Each replaceable surge cartridge plugs into its base through two of these contacts, which makes 600,000 a year, and each must pass 40 kA (8/20 µs) through at least 5 mm². The contact goes up into a glass-filled plastic carrier until it meets a ledge; measured down from that ledge, a 10 mm wide conductor is soldered flat to it over the first 10 mm, and a tunnel then holds it to 21.6 mm, tapering from 6.1 × 1.2 mm at its lower mouth to 5.9 × 1.0 mm at its top. Below the tunnel a sprung clip, 6 mm wide, grips it at 23.9 mm, and the base's metal begins at 30 mm; plugging in pushes the contact up, and unplugging pulls it down.

A flat blade does the whole job, so it is blanked from 1 mm copper strip in one stroke, with no bends, and tinned for soldering and contact. It is 28 mm long, which takes the tip 4.1 mm past the clip's grip and leaves 2 mm above the base's metal.

The plugging end is 6 mm wide, to match the clip. Above it the shank narrows to 5.4 mm, so its edges pass up the tapering tunnel without scraping; its tinned faces, just over 1 mm apart, rub only in the tunnel's last millimetre or so, and fit tightly there. The shank is the least section, 5.4 mm², and a surge of (40 kA)² × 14 µs = 22,000 A²s warms it by about 4 K.

Two barbs on each edge are 6.04 mm across and bite 0.03 to 0.05 mm into the tunnel's sides. They slope on the way up and are square underneath, so they go in easily and resist the pull of unplugging. The push of plugging in goes straight from the blade's flat top into the ledge.

CAD program (build123d, mm):

```python
"""Plug contact, plugging end down. Its top, at Z = 39, meets the carrier's ledge."""

from build123d import *

BLADE_T = 1
BLADE_W = 6
BLADE_Z = 11
SHANK_W = 5.4
BITE = 0.02
BITE_Z = 24.5
BITE_L = 2
PAD = (-8, 34)
TAB_W = 10
TAB_Z = (PAD[1] - TAB_W / 2, PAD[1] + TAB_W / 2)


def both(half):
    return -half, half


def mirrored(half):
    return half + [(-u, v) for u, v in half[::-1]]


barbs = [(x, BITE_Z + i * BITE_L) for i in range(2) for x in (SHANK_W / 2, BLADE_W / 2 + BITE)]
BLADE_OUTLINE = mirrored([(BLADE_W / 2 - 1, BLADE_Z), (BLADE_W / 2, BLADE_Z + 1.5), (BLADE_W / 2, BITE_Z - BITE_L), *barbs,
                          (SHANK_W / 2, BITE_Z + 2 * BITE_L), (SHANK_W / 2, TAB_Z[1])])
plane = Plane.XZ
points = BLADE_OUTLINE
span = both(BLADE_T / 2)

with BuildPart() as part:
    with BuildSketch(plane.offset(span[0])):
        Polygon(*points, align=None)
    extrude(amount=span[1] - span[0], dir=plane.z_dir)

result = part.part
```
